- Closes the front end of a small air cylinder; carries the bush and seals of its 3 mm rod.
- Datum: cylinder axis and the inner face of the retaining circlip; distances run inward.
- Sits in an 8 mm bore, between the circlip at 0 and a loose washer (hole 3.6 mm) at 8.9 mm.
- Holds three bought parts: a press-in bush, 4.55 mm outside and 4 mm long; behind it a rod lip seal for a 5 mm pocket, 1.6 mm long; and a 6 x 1 O-ring against the bore.
- The rod has a 2.8 mm step. Retracted, the step reaches 2.0 mm inward, or 2.55 mm on a hard stop. It must never touch bush or seal.
- Loads: 10 bar between the 8 mm bore and the rod (43 N outward), and stop blows of 82 N through the washer.
- Dry, filtered air. 2,000 a year.

The rod's step sets the layout. A plain nose with a 3.5 mm bore takes the first 3.2 mm, so even on a hard stop the step stays 0.65 mm short of the bush. The bush presses in from the rear against this nose, into a 4.5 mm seat. The lip seal follows in a pocket 5 mm wide and 1.7 mm deep, which leaves it 0.1 mm of end play.

The O-ring groove is 6.4 mm in diameter. In the 8 mm bore that leaves 0.8 mm for a 1 mm cord, about 20% squeeze. The groove lies over the bush seat, where 0.95 mm of wall remains, and not over the deeper seal pocket.

It is turned from stainless 303, which needs no coating. Seats, outside and groove are cut in one chucking, so rod and bore share an axis. The outside is 7.94 mm, an easy slide into the bore.

The model, in build123d:

```python
"""Rod cover. The bush goes in from the rear, against the nose, and the rod seal behind it."""

from build123d import *

LEAD = 0.3  # lead-in of seats and spigots
FINE_MOUTH = 0.1
COVER_D = 7.94
CLIP_X = 3
CLIP_T = 0.8
ROD_COVER_X = CLIP_X + CLIP_T
NOSE_BORE, NOSE_L = 3.5, 3.2  # the rod's step retracts into the cover's nose and stays 1.2 short of the bush
BUSH_SEAT_D = 4.5
BUSH_L = 4
BUSH_X = ROD_COVER_X + NOSE_L
ROD_SEAL_X = BUSH_X + BUSH_L
SEAL_POCKET_D = 5
SEAL_POCKET_L = 1.7
RETAINER_X = ROD_SEAL_X + SEAL_POCKET_L
ROD_COVER_L = RETAINER_X - ROD_COVER_X
ORING_GROOVE_D = 6.4
ORING_GROOVE_W = 1.3
ROD_COVER_LAND = 2
ROD_COVER_GROOVE = ROD_COVER_L - ROD_COVER_LAND - ORING_GROOVE_W


def half_section(outline):
    """The section of a turned piece, from (diameter, z) points."""
    with BuildSketch(Plane.XZ) as section:
        Polygon(*[(d / 2, z) for d, z in outline], align=None)
    return section.sketch


groove_end, pocket = ROD_COVER_GROOVE + ORING_GROOVE_W, ROD_COVER_L - SEAL_POCKET_L
with BuildPart() as cover:
    revolve(half_section([
        (NOSE_BORE + 2 * LEAD, 0), (COVER_D - 2 * LEAD, 0), (COVER_D, LEAD), (COVER_D, ROD_COVER_GROOVE), (ORING_GROOVE_D, ROD_COVER_GROOVE),
        (ORING_GROOVE_D, groove_end), (COVER_D, groove_end), (COVER_D, ROD_COVER_L - LEAD), (COVER_D - 2 * LEAD, ROD_COVER_L),
        (SEAL_POCKET_D + 2 * LEAD, ROD_COVER_L), (SEAL_POCKET_D, ROD_COVER_L - LEAD), (SEAL_POCKET_D, pocket), (BUSH_SEAT_D + 2 * FINE_MOUTH, pocket),
        (BUSH_SEAT_D, pocket - FINE_MOUTH), (BUSH_SEAT_D, NOSE_L), (NOSE_BORE, NOSE_L), (NOSE_BORE, LEAD)]), Axis.Z)

result = cover.part
```
